- The user turns this cap by hand to let air into a vacuum pump or shut it off. It must close the air tightly and stay where it is set, against vibration, yet turn with under 0.5 N·m.
- It sits on a fixed metal stub, 17 mm across, whose open top is 26.5 mm above its collar. Take the collar's top as zero height.
- Stub details: a groove from 8 to 10 mm, 15.6 mm across at its floor; one 2 mm air hole in the side at 15.5 mm.
- The surrounding cover has a 22.6 mm opening, and its sloping top lies at 9.5 to 11.6 mm there. A notch in it marks "open".
- Seen from above, the stub's hole is 20° anticlockwise from that notch.
- Oily fingers, room air, a warm pump.
- 2,000 a year.

One piece of rubber can be seal, brake and knob at once, so I compression-mould the cap in NBR, which stands oil. Its bore is 16.6 mm, 0.4 mm under the stub. That squeeze shuts the air hole and holds the setting. The turning torque has to be tested.

A bead in the bore snaps into the stub's groove. It stands only 0.5 mm proud, so the moulding strips off its core.

A 4 mm hole in the side, formed by a pin at 15.5 mm, meets the stub's 2 mm hole. The difference allows about 7° of error either way, and a half turn shuts it. The arrow sunk in the top is 20° clockwise from the hole, so it points at the notch when the holes meet.

The skirt is 20.6 mm across and passes the cover's opening with 1 mm to spare all round. From 19 mm up, well above the cover, the cap widens to a 24 mm grip with 24 flutes. The roof is 2.5 mm thick and closes the stub's open top.

CAD program (build123d, mm):

```python
"""Ballast cap."""

from math import cos, radians, sin, tan
from build123d import *

BALLAST_D = 17
BALLAST_L = 26.5
BALLAST_HOLE_Z = 15.5
BALLAST_TURN = 200
UP = (0, 0, 1)
BACK = (1, 0, 0)
BASE = (Align.CENTER, Align.CENTER, Align.MIN)
CUT = Mode.SUBTRACT


def polar(r, angle):
    return r * cos(radians(angle)), r * sin(radians(angle))


def slope(angle):
    return tan(radians(angle))


def at_z(spots, z):
    return [(u, v, z) for u, v in spots]


def mirrored(half):
    return [*half, *[(-u, v) for u, v in reversed(half) if u]]


def turned(*profile):
    """The outline (r, z) revolved about Z."""
    with BuildPart() as part:
        with BuildSketch(Plane.XZ):
            Polygon(*profile, align=None)
        revolve(axis=Axis.Z)
    return part.part


def prism(plane, outline, length, draft=0, radius=0):
    """The outline drawn off the plane; it narrows by the draft."""
    with BuildPart() as part:
        with BuildSketch(plane) as sketch:
            Polygon(*outline, align=None)
            if radius:
                fillet(sketch.vertices(), radius)
        face, way = sketch.sketch.face(), plane.z_dir * length
        add(extrude(face if face.normal_at().dot(way) > 0 else -face, abs(length), taper=draft, mode=Mode.PRIVATE))
    return part.part


def pegs(spots, way, d, length, draft=0, mode=Mode.ADD):
    with Locations(*[Plane(spot, z_dir=way) for spot in spots]):
        if draft:
            Cone(d / 2, d / 2 - length * slope(draft), length, align=BASE, mode=mode)
        else:
            Cylinder(d / 2, length, align=BASE, mode=mode)


def holes(spots, way, d, depth, draft=0):
    pegs(spots, way, d, depth, draft, CUT)


CAP_Z, CAP_GRIP_Z, CAP_TOP = 5.5, 19, 29
BEAD_Z, BEAD_W, BEAD_D = 8, 2, 15.6  # the cap's bead and its groove


def ballast_cap_outside():
    with BuildPart() as cap:
        add(turned((0, CAP_Z), (10.3, CAP_Z), (10.3, CAP_GRIP_Z), (12, CAP_GRIP_Z), (12, CAP_TOP - 1), (11, CAP_TOP), (0, CAP_TOP)))
        holes(at_z([polar(12.3, 15 * k) for k in range(24)], CAP_GRIP_Z), UP, 1.8, 10)
        arrow = mirrored([(0, 10), (3.5, 4), (1.5, 4), (1.5, -10)])
        add(Rot(0, 0, 90 - BALLAST_TURN) * prism(Plane.XY.offset(CAP_TOP), arrow, -0.7), mode=CUT)
    return cap.part


def ballast_cap_room():
    """The bore is 0.4 under the stub, so that the rubber seals and stays set"""
    r = BALLAST_D / 2 - 0.2
    return turned((0, CAP_Z - 0.5), (r, CAP_Z - 0.5), (r, BEAD_Z), (BEAD_D / 2, BEAD_Z + 0.7), (BEAD_D / 2, BEAD_Z + BEAD_W - 0.3),
                  (r, BEAD_Z + BEAD_W), (r, BALLAST_L), (0, BALLAST_L))


with BuildPart() as cap:
    add(ballast_cap_outside())
    add(ballast_cap_room(), mode=CUT)
    holes([(0, 0, BALLAST_HOLE_Z)], BACK, 4, 12)

result = cap.part
```
